- Holds a pneumatic piston on the end of its steel stem, and keeps air from leaking through the hole from one side to the other.
- Datum: floor of the piston's pocket, where the head bears. Forward is toward the stem.
- Pocket: Ø9.6, open to the rear, 3.5 deep, with its mouth flared over the last 0.9.
- Hole ahead of the floor: Ø5.3 through 2.5 mm of aluminium.
- Stem: M5 thread, 9 deep, starting 2.5 ahead of the floor.
- Behind: a cap's recess, Ø11, with its floor 5.5 behind the datum when the piston is fully back. The two must not touch.
- Air pulls the piston off the stem with up to 686 N, 60 times a minute. Up to 6 bar stands across the joint.
- Tightened from the rear with a hexagon key.
- 1,000 a year.

A standard screw would clamp the piston but leak, so this one is turned with an O-ring groove in its head. The head is 9.5 across and 5 tall, which leaves 0.5 to the cap. The groove is 8 across. In the 9.6 pocket it leaves 0.8 for a 1 mm cord, a squeeze of 20%.

The 4 mm hexagon is 2.5 deep. Its pilot hole, 4.1 across, just reaches the groove, where 1.95 mm of wall remains.

Tightening to 5.1 N m gives about 5.1/(0.2 × 0.005) = 5,100 N, far above the 686 N that tries to open the joint. That is 5,100/14.2 = 360 MPa in the thread, so the bolt is 420 stainless steel, hardened and tempered. Under the head, 5,100 N on 40 mm² presses the aluminium with 127 MPa.

The shank is 10 long and reaches 7.5 into the stem.

The model, in CadQuery:

```python
"""Piston bolt. Z points forward, and the datum, the pocket's floor where the head bears, is at z = 11.5."""

from math import cos, radians, tan
import cadquery as cq

EDGE = 0.3
DRILL_POINT = 118
HEAD_SEAT_Z = 11.5
BOLT_M, BOLT_L, HEAD_D, HEAD_H = 5, 10, 9.5, 5
BOLT_POINT = 0.6
SOCKET_AF, SOCKET_DEPTH, SOCKET_PILOT_D, SOCKET_PILOT_DEPTH = 4, 2.5, 4.1, 2.8
BOLT_RING_ID = 8
BOLT_GROOVE_Z, BOLT_GROOVE_W = 9.2, 1.3


def point_length(d):
    """The length of a twist drill's point."""
    return d / 2 / tan(radians(DRILL_POINT / 2))


def turned(profile):
    """A solid of revolution about Z from (diameter, z) corners."""
    return (
        cq.Workplane("XZ")
        .polyline([(d / 2, z) for d, z in profile])
        .close()
        .revolve(360, (0, 0), (0, 1))
    )


top, tip = HEAD_SEAT_Z - HEAD_H, HEAD_SEAT_Z + BOLT_L
blank = turned([
    (0, top), (HEAD_D - 2 * EDGE, top), (HEAD_D, top + EDGE), (HEAD_D, BOLT_GROOVE_Z), (BOLT_RING_ID, BOLT_GROOVE_Z),
    (BOLT_RING_ID, BOLT_GROOVE_Z + BOLT_GROOVE_W), (HEAD_D, BOLT_GROOVE_Z + BOLT_GROOVE_W), (HEAD_D, HEAD_SEAT_Z - EDGE), (HEAD_D - 2 * EDGE, HEAD_SEAT_Z),
    (BOLT_M, HEAD_SEAT_Z), (BOLT_M, tip - BOLT_POINT), (BOLT_M - 2 * BOLT_POINT, tip), (0, tip)])
floor = top + SOCKET_PILOT_DEPTH
pilot = turned([(0, top), (SOCKET_PILOT_D, top), (SOCKET_PILOT_D, floor), (0, floor + point_length(SOCKET_PILOT_D))])
socket = (
    cq.Workplane("XY", origin=(0, 0, top))
    .polygon(6, SOCKET_AF / cos(radians(30)))
    .extrude(SOCKET_DEPTH)
)
bolt = blank.cut(pilot).cut(socket)

result = bolt
```
